- Feeds three air valves inside a robot's elbow from one 6 mm hose at 6 bar, and gathers their exhaust.
- Datum: centre of a milled seat, 40 × 51 mm, z up. M4 threads in the seat at (13, 15) and (−13, 11).
- Valves, 10 mm wide and 20 high, lie on top along x. Each has five 2.5 mm ports in a row at 4 mm pitch: exhaust, A, supply, B, exhaust. Two M2 screws at (13.5, −3.3) and (−13.5, 3.3) from the middle port.
- A motor above can come down to 43 mm from the seat.
- The inlet and six outlet hoses leave toward −x, with M5 fittings.
- The exhaust leaves toward +x at y 8, z 17.5, through a hole in the housing; M5 as well.
- No leaks between passages.
- One in each arm, 800 arms a year.

Three valves at 10.5 mm pitch, plus the inlet and both mounting screws beside them, fit a block of 36 × 50 mm. The motor leaves 23 mm under the valves, and the block takes 22.

All passages are straight drillings in a 6061 block, so they are kept apart by height:

- exhaust galleries at 17.5 mm
- A outlets at 12.5 mm
- inlet and supply gallery at 9 mm
- B outlets at 4 mm

Each valve port is drilled down only to its own level. The three galleries run along y, 3.3 mm across, and are closed by M4 set screws at one end. One cross drilling from the +x face joins both exhaust galleries and meets the hole in the housing.

The thinnest walls lie between a gallery and the next valve port: about 1.1 mm, and 0.8 mm beside the plugs' threads. The drillings therefore need true positions, and each block a leak test.

The block is milled and drilled from four sides. The M2 threads are 5 mm deep.

The model, in build123d:

```python
"""Valve manifold."""

import math
from collections import namedtuple
from build123d import *

UP = (0, 0, 1)
NEAR = (0, -1, 0)
FRONT = (-1, 0, 0)
REAR = (1, 0, 0)
STAND = (Align.CENTER, Align.CENTER, Align.MIN)


def about(centre, points):
    return [(centre[0] + u, centre[1] + v) for u, v in points]


def on_y(y, points):
    return [(x, y, z) for x, z in points]


def on_z(z, points):
    return [(x, y, z) for x, y in points]


Flat = namedtuple("Flat", "name up at width height radius rise turn", defaults=(0,))  # all is cleared to "rise" above this face
Bore = namedtuple("Bore", "name up at d depth fit rise", defaults=(False, 0))  # fit: H7, with a lead-in
Ring = namedtuple("Ring", "name up at inner outer rise")  # a face round a spigot, and the spigot's wall to "rise"
Back = namedtuple("Back", "name up at d way rise")  # round faces that look away from the cutter: a disc goes in at "way" and then sideways
Holes = namedtuple("Holes", "name up at d depth kind", defaults=("drill",))  # drill, tap, ream, or sink (for ISO 10642 of size d)
PITCH = {2: 0.4, 3: 0.5, 4: 0.7, 5: 0.8, 6: 1.0, 8: 1.25, 10: 1.5, 12: 1.0}  # M12 is the fine thread of fittings
CLEAR = {2: 2.2, 3: 3.4, 4: 4.5, 5: 5.5, 6: 6.6, 8: 9.0, 10: 11.0}
SINK = 2.24
DRILL_POINT = 140
TAP_RUNOUT = 2.5
LEAD_IN = 0.5
MANIFOLD = (36, 50, 22)
MANIFOLD_SCREWS = [(13, 15), (-13, 11)]
VALVE_ROW = (-19, -8.5, 2)
VALVE_SCREWS = [(13.5, -3.3), (-13.5, 3.3)]
PORT_PITCH = 4
AIR_BORE = 2.5
MANIFOLD_INLET, MANIFOLD_EXHAUST, OUTLET_Z = (-MANIFOLD[0] / 2, 18, 9), (MANIFOLD[0] / 2, 8, 17.5), (12.5, 4)
OUTLETS = [(MANIFOLD_INLET[0], y, z) for y in VALVE_ROW for z in OUTLET_Z]
GALLERIES = on_y(-MANIFOLD[1] / 2, [(0, MANIFOLD_INLET[2]), (-2 * PORT_PITCH, MANIFOLD_EXHAUST[2]), (2 * PORT_PITCH, MANIFOLD_EXHAUST[2])])
MANIFOLD_CUTS = [
    Holes("screws", UP, on_z(MANIFOLD[2], MANIFOLD_SCREWS), CLEAR[4], MANIFOLD[2] + 0.5),
    Holes("valve screws", UP, on_z(MANIFOLD[2], [p for y in VALVE_ROW for p in about((0, y), VALVE_SCREWS)]), 2, 5, "tap"),
    *[Holes(name, UP, on_z(MANIFOLD[2], [(k * PORT_PITCH, y) for k in places for y in VALVE_ROW]), AIR_BORE, MANIFOLD[2] - z + 0.5)
      for name, places, z in (("exhaust ports", (-2, 2), MANIFOLD_EXHAUST[2]), ("A ports", (-1,), OUTLET_Z[0]), ("supply ports", (0,), MANIFOLD_INLET[2]), ("B ports", (1,), OUTLET_Z[1]))],
    Holes("supply gallery", NEAR, GALLERIES[:1], 3.3, MANIFOLD[1] / 2 + MANIFOLD_INLET[1] + 0.5),
    Holes("exhaust galleries", NEAR, GALLERIES[1:], 3.3, MANIFOLD[1] / 2 + MANIFOLD_EXHAUST[1] + 1),
    Holes("gallery plugs", NEAR, GALLERIES, 4, 5.5, "tap"),
    *[Holes(name, FRONT, at, 3, MANIFOLD[0] / 2 + k * PORT_PITCH + 0.5) for name, at, k in (("A outlets", OUTLETS[::2], -1), ("inlet", [MANIFOLD_INLET], 0), ("B outlets", OUTLETS[1::2], 1))],
    Holes("fittings", FRONT, [MANIFOLD_INLET, *OUTLETS], 5, 5.5, "tap"),
    Holes("exhaust", REAR, [MANIFOLD_EXHAUST], 3, MANIFOLD[0] / 2 + 2 * PORT_PITCH + 0.5),
    Holes("exhaust nipple", REAR, [MANIFOLD_EXHAUST], 5, 5.5, "tap"),
]


def facing(up, origin=(0, 0, 0)):
    """The plane at origin that looks along up; its x follows the piece's x, or y where it looks along x."""
    z = Vector(up)
    x = Vector(0, 1, 0) if abs(z.X) > 0.99 else Vector(1, 0, 0)
    return Plane(origin=origin, x_dir=x - z * x.dot(z), z_dir=z)


def seats(up, points):
    return [facing(up, p).location for p in points]


def seat(up, *point):
    return facing(up, point).location


def turned(profile):
    """A solid of revolution about z from (radius, z) corners."""
    with BuildPart() as body:
        with BuildSketch(Plane.XZ):
            Polygon(*profile, align=None)
        revolve(axis=Axis.Z)
    return body.part


def tube(bore, d, length):
    return turned([(bore / 2, 0), (d / 2, 0), (d / 2, length), (bore / 2, length)])


def boss(up, points, d, height, mode=Mode.ADD):
    """Cylinders that rise from the points along up, in the part being built."""
    with Locations(*seats(up, points)):
        Cylinder(d / 2, height, align=STAND, mode=mode)


def pad(up, point, width, height, radius, rise, mode=Mode.ADD, turn=0):
    """A block with round corners that rises from the point along up, in the part being built."""
    with BuildSketch(facing(up, point)) as sketch:
        if radius == 0:
            Rectangle(width, height)
        elif 2 * radius == width == height:
            Circle(radius)
        else:
            RectangleRounded(width, height, radius, turn)
    extrude(sketch.sketch, rise, dir=up, mode=mode)


def drilled(hole):
    """Diameter and full depth of the drill that starts a hole."""
    if hole.kind == "tap":
        return round(hole.d - PITCH[hole.d] + 0.001, 1), hole.depth + TAP_RUNOUT * PITCH[hole.d]
    if hole.kind == "ream":
        return round(hole.d - 0.2, 1), hole.depth + 1
    return (CLEAR[hole.d] if hole.kind == "sink" else hole.d), hole.depth


def cutter(cut):
    """The room that one bore or hole takes, with its mouth at the origin."""
    r = cut.d / 2
    if isinstance(cut, Bore):
        mouth = [(r + LEAD_IN + 0.5, 0.5), (r, -LEAD_IN)] if cut.fit else [(r, cut.rise + 0.5)]
        return turned([(0, mouth[0][1]), *mouth, (r, -cut.depth), (0, -cut.depth)])
    d, depth = drilled(cut)
    mouth = {"drill": [(r, 0.5)], "sink": [(SINK * r + 0.5, 0.5), (d / 2, d / 2 - SINK * r)]}.get(cut.kind, [(r, 0.5), (r, -cut.depth), (d / 2, -cut.depth)])
    return turned([(0, 0.5), *mouth, (d / 2, -depth), (0, -depth - d / 2 / math.tan(math.radians(DRILL_POINT / 2)))])


def machine(cuts):
    """Takes faces, bores and holes out of the part being built."""
    tools = {Bore: [], Holes: []}
    for cut in cuts:
        if isinstance(cut, Flat):
            pad(cut.up, cut.at, cut.width, cut.height, cut.radius, cut.rise + 0.5, Mode.SUBTRACT, cut.turn)
        elif isinstance(cut, Back):
            boss(-Vector(cut.up), cut.at, cut.d, cut.rise + 0.5, Mode.SUBTRACT)
        elif isinstance(cut, Ring):
            add(seat(cut.up, *cut.at) * tube(cut.inner, cut.outer, cut.rise + 0.5), mode=Mode.SUBTRACT)
        else:
            tool = cutter(cut)
            tools[type(cut)] += [place * tool for place in seats(cut.up, cut.at)]
    for group in filter(None, tools.values()):
        add(group, mode=Mode.SUBTRACT)


with BuildPart() as block:
    pad(UP, (0, 0, 0), *MANIFOLD[:2], 2, MANIFOLD[2])
    machine(MANIFOLD_CUTS)

result = block.part
```
